The cap closes the top of a knee damper and holds its inner stack together.

With z from the barrel's shoulder upward:
- The barrel has an M38 × 1 male thread from z = 1.5 to its end at 9.2. Below the shoulder it is 42 mm across.
- The gland and the rod's guide end at z = 9.5. The cap must press on them, never on the barrel, and hold 3.3 kN that oil pressure puts on the stack.
- A 10 mm rod passes through. Dirt must be kept off it by a wiper of 10 × 16 × 2.5 mm.
- With the rod fully in, the rod's end fitting comes down to z = 14.
- The links beside it stand 47 mm apart.
- It is tightened by hand at first. Rain and dust; 800 a year.

Everything turns on where the cap touches. Its inner floor is at 9.5 mm, level with the gland. The barrel stops 0.3 mm short of that floor, and the skirt stops 0.3 mm above the shoulder. All the clamping force therefore goes into the stack.

Hands alone don't clamp it enough: 4 N m on the knurl gives about 0.8 kN at a friction of 0.15, and the oil's 3.3 kN would lift the stack. A strap wrench must then take the cap to 25 N m, or about 5 kN, with the barrel held.

About 6.5 mm of thread engages, which is plenty for 3.3 kN in aluminium. A relief groove at the thread's inner end lets the tool run out.

The top is 3.5 mm thick and ends at z = 13, 1 mm under the rod's fitting. The wiper sits in a 16 mm recess from below, between the rod's guide and a 1 mm lip. The 11 mm hole keeps metal off the rod. The outside is 42 mm like the barrel, knurled for grip, with a 1.5 mm chamfer on top. It is turned from 7075-T6 bar and anodised black.

The part in CadQuery (millimetres):

```python
"""Cylinder cap. Knurled outside; the knurl is not drawn. It clamps guide, gland and sleeve onto the base.

z = 0 lies 98 mm below the barrel's shoulder.
"""

import cadquery as cq

RELIEF = 1.5
RELIEF_OVER = 0.2
CYLINDER_D = 42
CYLINDER_THREAD = 38
ROD_D = 10
GLAND_TOP = 107.5
CAP_Z, CAP_TOP, CAP_GAP, CAP_CHAMFER, WIPER_D, WIPER_H = 98, 111, 0.3, 1.5, 16, 2.5


def round_bar(d, z0, z1):
    return cq.Workplane("XY", origin=(0, 0, z0)).circle(d / 2).extrude(z1 - z0)


result = (
    round_bar(CYLINDER_D, CAP_Z + CAP_GAP, CAP_TOP)
    .faces(">Z")
    .edges()
    .chamfer(CAP_CHAMFER)
    .cut(round_bar(CYLINDER_THREAD, CAP_Z, GLAND_TOP))
    .cut(round_bar(CYLINDER_THREAD + 2 * RELIEF_OVER, GLAND_TOP - RELIEF, GLAND_TOP))
    .cut(round_bar(WIPER_D, GLAND_TOP, GLAND_TOP + WIPER_H))
    .cut(round_bar(ROD_D + 1, GLAND_TOP, CAP_TOP))
)
```
